- Job: the beam that joins the two bearing cheeks of a walking aid's drive and keeps their bearings in line.
- Datum: the drive's axis, at mid-length. The cheeks' inner faces are 119 mm apart.
- Each cheek offers two M3 clearance holes, 29.5 mm above the axis and 7.5 mm to front and rear. It also has two 3 mm dowels at 30.2 mm radius, 40 degrees either side of the top, standing 4.5 mm proud.
- Below: a cable drum centres itself on the beam's underside at 27 mm radius.
- Above: a circuit board on 1 mm spacers, its underside 34 mm above the axis. Its M2 screws are 41 mm each way from mid-length, 1 mm forward, and 13 mm each way, 7.5 mm forward.
- Behind: a cable clamp, 47 degrees from the top at 29.3 mm radius, with M2 screws 33.7 and 49.1 mm right of mid-length.
- Load: about 6 N m of twist between the ends.
- 3,000 a year, in a light, worn product.

Twist is the main load, and light weight matters, so the section is closed: a crescent with three cells, since an open channel with the same walls would twist far more. Every feature along it can be constant, which suits an extrusion in 6061-T6, cut and milled to 119 mm.

The outer walls are 1.3 mm. Two 5 mm webs stand where the M3 screws enter, giving 1 mm of metal each side of the thread, tapped 7.5 mm deep. The crescent's horns stay solid for the dowels and the clamp's threads. The dowel seats are 3.02 mm and 5.5 mm deep, so the 4.5 mm dowel ends slip in without bottoming.

The flat top lies 33 mm above the axis, which leaves the board its 1 mm spacers. Its deck is 1.7 mm thick: four turns of M2 thread for the two outer board screws. The inner two go into the front web.

Each end is faced, tapped and reamed in one set-up, so the holes stay square to the cheek's seat.

CAD program (build123d, mm):

```python
"""Spine."""

import math
from build123d import *

LEFT, RIGHT = SIDES = (1, -1)
ELBOW_X = 73
SLIP = 0.04
PRESS = 0.02
CLEAR = {2: 2.4, 2.2: 2.6, 2.5: 2.9, 3: 3.4, 4: 4.5, 5: 5.5}
PITCH = {2: 0.4, 2.5: 0.45, 3: 0.5, 4: 0.7, 5: 0.8}


def polar(radius, angle):
    return radius * math.cos(math.radians(angle)), radius * math.sin(math.radians(angle))


def outline(*corners):
    """A flat face through corners (x, y) or (x, y, radius)."""
    with BuildSketch() as face:
        points = [c[:2] for c in corners]
        area = sum(a[0] * b[1] - b[0] * a[1] for a, b in zip(points, points[1:] + points[:1]))
        Polygon(*(points if area > 0 else points[::-1]), align=None)
        for x, y, radius in (c for c in corners if len(c) > 2):
            fillet(face.vertices().sort_by_distance((x, y, 0))[0], radius)
    return face.sketch


def drilled(plane, d, depth, bore=None, bore_depth=0, point=140):
    """A hole d across that runs depth along the plane's z; its tap or drill size goes on to bore_depth and ends in the drill's point."""
    bore, bore_depth = bore or d, bore_depth or depth
    side = [(d, 0), (d, depth), *([(bore, depth), (bore, bore_depth)] if bore < d else []), (0, bore_depth + bore / 2 * math.tan(math.radians(90 - point / 2)))]
    rim = Wire.make_polygon([(0, 0, 0), *[(across / 2, 0, z) for across, z in side]])
    return plane * Solid.revolve(Face(rim), 360, Axis.Z)


def tapped(plane, size, depth):
    """A blind metric thread."""
    return drilled(plane, size, depth, size - PITCH[size], depth + 3 * PITCH[size])


CHEEK_X = 59.5
CHEEK_T = 9.5
SPINE_R, SPINE_TOP, SPINE_ARC, HORN_R, SPINE_EDGE = 27, 33, 47, 32.3, [(20.6, 27.3, 12), (14.5, 33, 3)]  # arc: degrees each way from the top; edge: y, z, radius
SPINE_WALL, SPINE_DECK, SPINE_WEB, VOID_ARC, DIE_R = 1.3, 1.7, 5, 33, 0.6
SPINE_SCREW_AT, SPINE_SCREW_L, SPINE_DOWEL_AT, SPINE_DOWEL = (7.5, 29.5), 16, (30.2, 40), (3, 14)  # screw: y, z; dowel: radius, degrees from the top


def from_top(radius, angle):
    """A point of the frame's sections, where x points down and y back."""
    return polar(radius, 180 - angle)


SPINE_SCREWS = [(-SPINE_SCREW_AT[1], way * SPINE_SCREW_AT[0]) for way in SIDES]
SPINE_DOWELS = [from_top(SPINE_DOWEL_AT[0], way * SPINE_DOWEL_AT[1]) for way in SIDES]


def spine_fan():
    """All from the drive's axis out to the spine's back."""
    side = [(*from_top(HORN_R, SPINE_ARC), DIE_R), *[(-z, y, radius) for y, z, radius in SPINE_EDGE]]
    return outline((0, 0), *side, *[(x, -y, radius) for x, y, radius in side[::-1]])


def hole_size(size, kind):
    return CLEAR[size] if kind == "clear" else size - PRESS * (kind in ("tight", "dowel"))


def cross_holes(holes):
    """Cutters for (plane, size, depth, kind): "clear" for a screw, "through" or "blind" threads, "pin" or "tight" for a dowel, or "plain"; "dowel" and "well" are tight and plain holes that end blind."""
    return [tapped(plane, size, depth) if kind == "blind" else drilled(plane, hole_size(size, kind), depth, point=118) if kind in ("dowel", "well")
            else Solid.make_cylinder(hole_size(size, kind) / 2, depth + 1, plane.offset(-0.5)) for plane, size, depth, kind in holes]


MAIN_BOARD_SCREWS = [(-41, -1), (-13, -7.5), (13, -7.5), (41, -1)]
SPINE_THREAD, SPINE_DOWEL_DEPTH, SPINE_DOWEL_SEAT = SPINE_SCREW_L - CHEEK_T + 1, SPINE_DOWEL[1] - CHEEK_T + 1, SPINE_DOWEL[0] + SLIP / 2


def spine_section():
    """Three cells; the two webs between them and the two solid horns take the screws and dowels."""
    web_in, web_out = (SPINE_SCREW_AT[0] + way * SPINE_WEB / 2 for way in (-1, 1))
    with BuildSketch() as cells:
        add(spine_fan())
        offset(amount=-SPINE_WALL)
        add(outline((0, 0), *[from_top(2 * HORN_R, way * VOID_ARC) for way in SIDES]), mode=Mode.INTERSECT)
        Circle(SPINE_R + SPINE_WALL, mode=Mode.SUBTRACT)
        with GridLocations(0, web_in + web_out, 1, 2):
            Rectangle(4 * HORN_R, SPINE_WEB, mode=Mode.SUBTRACT)
        with Locations((-SPINE_TOP, 0)):
            Rectangle(2 * SPINE_DECK, 2 * web_out, mode=Mode.SUBTRACT)
        fillet(cells.vertices().filter_by(lambda v: min(abs(abs(v.Y) - y) for y in (web_in, web_out, -v.X * math.tan(math.radians(VOID_ARC)))) < 0.001), DIE_R)
    with BuildSketch() as section:
        add(spine_fan())
        Circle(SPINE_R, mode=Mode.SUBTRACT)
        fillet(section.vertices().group_by(Axis.X)[-1], DIE_R)
        add(cells.sketch, mode=Mode.SUBTRACT)
    return section.sketch


def spine_holes():
    """Threads for the main board in its deck, and for the ribbon's clamp in its rear horn."""
    return [*[(Plane(origin=(-SPINE_TOP, y, x), z_dir=(1, 0, 0)), 2, *((3.2, "blind") if abs(y) == SPINE_SCREW_AT[0] else (SPINE_DECK, "through"))) for x, y in MAIN_BOARD_SCREWS],
            *[(Plane(origin=CLAMP_SEAT.from_local_coords(at), z_dir=-CLAMP_SEAT.z_dir), 2, CLAMP_SCREW_L - CLAMP[2] + 0.8, "blind") for at in CLAMP_SCREWS]]


HUB_L = 21
LIP_T = 1
HUB_END = HUB_L - ELBOW_X
GEAR_HOUSING_X = HUB_END - LIP_T
HEAD_X = GEAR_HOUSING_X + 3.5
RIBBON = (8, 0.3)
DRUM_X = HEAD_X + 2.9
DRUM_FLOOR = 1
RIBBON_Z = DRUM_FLOOR + 0.2 + RIBBON[0] / 2
RIBBON_X = DRUM_X + RIBBON_Z
CLAMP = (4.2, 20, 4)
CLAMP_R = 29.3
CLAMP_SCREWS = [(0, way * 7.7) for way in SIDES]
CLAMP_SCREW_L = 8
CLAMP_SEAT = Plane(origin=(*from_top(CLAMP_R, SPINE_ARC), RIBBON_X), x_dir=(*from_top(1, SPINE_ARC), 0), z_dir=(*from_top(1, SPINE_ARC + 90), 0))

with BuildPart() as spine:
    extrude(spine_section(), CHEEK_X, both=True)
    for end in SIDES:
        add([tapped(Plane(origin=(*at, end * CHEEK_X), z_dir=(0, 0, -end)), 3, SPINE_THREAD) for at in SPINE_SCREWS], mode=Mode.SUBTRACT)
        add([drilled(Plane(origin=(*at, end * CHEEK_X), z_dir=(0, 0, -end)), SPINE_DOWEL_SEAT, SPINE_DOWEL_DEPTH) for at in SPINE_DOWELS], mode=Mode.SUBTRACT)
    add(cross_holes(spine_holes()), mode=Mode.SUBTRACT)

result = spine.part
```
